One moving part has to collect the signals of four sprung pins in a surge protector base and work a single microswitch. Measured from the base's middle, with heights from the ribs it runs on, the pins stand at x 0, 5.2 mm wide, at 18 mm pitch (y ±9, ±27); a raised pin's ramp, 25° from the vertical, lies 1.5 mm below its slot's y at height 0.1 and pushes towards +y. Guides leave x 7.3 to 11.0, keepers sit at height 2.4. A spring, 2.4 mm inside, bears on a post at y 33.2 and pushes back with 1.5 N. The switch button takes 0.7 N and is at x 33.1, height -3.3, its face at y -2.5, its body at y -3.5 and up to height -0.4; the way there passes between live sockets at y ±4.8. 50,000 a year, flame class V-0.

Any single pin must be able to move the whole part, so it is a straight spine with four fingers, each sloped at 25° to lie flat on its pin's ramp. The spine is 3.4 mm wide and 2.1 mm thick.

An arm 4 mm wide crosses between the sockets and ends in a paddle that hangs down in front of the button. After 0.5 mm the paddle meets the button, and after 1.5 mm it rests on the switch's body.

The paddle is 24 mm beside the spine, so accuracy decides the material. PBT-GF30, in a flame-retardant V-0 grade since the ordinary one is only HB, takes up little moisture and is stiff: 0.7 N at the paddle bends the arm by about 0.03 mm. Play in the guides matters more: 0.27 mm over 36 mm of guide length moves the paddle by 0.18 mm.

A rod 1.6 mm square at the spine's end holds the spring in line. The part is moulded with its flat top on the parting face and gated at the spine's free end, clear of the faces that the pins touch.

CAD program (FreeCAD, mm):

```python
"""Signal slide. z 0 is the base's underside, 17.8 below the ribs that the slide runs on."""

import math
import FreeCAD as App
import Part
from FreeCAD import Vector

DRAFT = 0.6
SLACK = 0.3
PITCH = 18
SLOTS = [(k - 1.5) * PITCH for k in range(4)]  # L1, L2, L3, N
PIN_Y = -6.3
PIN_W = 5.2
RAMP_Z = 17.3
RAMP = 25
SLIDE_X = 9.2
SLIDE_W = 3.4
SLIDE_Z = 17.9
SLIDE_T = 2.1
ARM_W = 4
FINGER_HEEL = 0.4
ROD = 1.6
POST_Y = 33.2
SPINE_END, SLIDE_TOP = SLOTS[3] + FINGER_HEEL, SLIDE_Z + SLIDE_T
BOARD_Z = 10
BOARD_T = 1.6
LEAD_X = 35.6
BUTTON_X = -2.5


def tan(degrees):
    return math.tan(math.radians(degrees))


def span(middle, size):
    return middle - size / 2, middle + size / 2


def rib(xs, ys, root, tip):
    """A drafted block that hangs from its root: xs by ys there, narrower at its tip."""
    height = root - tip
    lean = height * tan(DRAFT)
    wedge = Part.makeWedge(
        xs[0], 0, ys[0], ys[0] + lean, xs[0] + lean,
        xs[1], height, ys[1], ys[1] - lean, xs[1] - lean,
    )
    return wedge.rotated(Vector(0, 0, 0), Vector(1, 0, 0), -90).translated(Vector(0, 0, root))


def block(xs, ys, zs):
    return Part.makeBox(xs[1] - xs[0], ys[1] - ys[0], zs[1] - zs[0], Vector(xs[0], ys[0], zs[0]))


def ramp_y(z):
    """Where the ramp of a raised pin lies at height z, from the middle of its slot."""
    return PIN_Y + PIN_W - 0.1 - (z - RAMP_Z) * tan(RAMP)


def finger(y):
    """A finger for the ramp of the pin in the slot at y."""
    profile = Part.makePolygon([
        Vector(-2, y + ramp_y(SLIDE_Z), SLIDE_Z),
        Vector(-2, y + FINGER_HEEL, SLIDE_Z),
        Vector(-2, y + FINGER_HEEL, SLIDE_TOP),
        Vector(-2, y + ramp_y(SLIDE_TOP), SLIDE_TOP),
        Vector(-2, y + ramp_y(SLIDE_Z), SLIDE_Z),
    ])
    return Part.Face(profile).extrude(Vector(SLIDE_X + 2, 0, 0))


zs, paddle = (SLIDE_Z, SLIDE_TOP), span(LEAD_X + BUTTON_X, 4)
spine = block(span(SLIDE_X, SLIDE_W), (SLOTS[0] + ramp_y(SLIDE_TOP), SPINE_END), zs)
arm = block((SLIDE_X, paddle[1] + 0.5), span(0, ARM_W), zs)
blade = rib(paddle, (-ARM_W / 2, 0), SLIDE_Z, BOARD_Z + BOARD_T + 1.5)
fingers = [finger(y) for y in SLOTS]
rod = block(span(SLIDE_X, ROD), (SPINE_END, POST_Y - 2 * SLACK), (SLIDE_TOP - ROD, SLIDE_TOP))  # rod through the spring

result = spine.multiFuse([arm, blade, *fingers, rod]).removeSplitter()
Part.show(result)
```
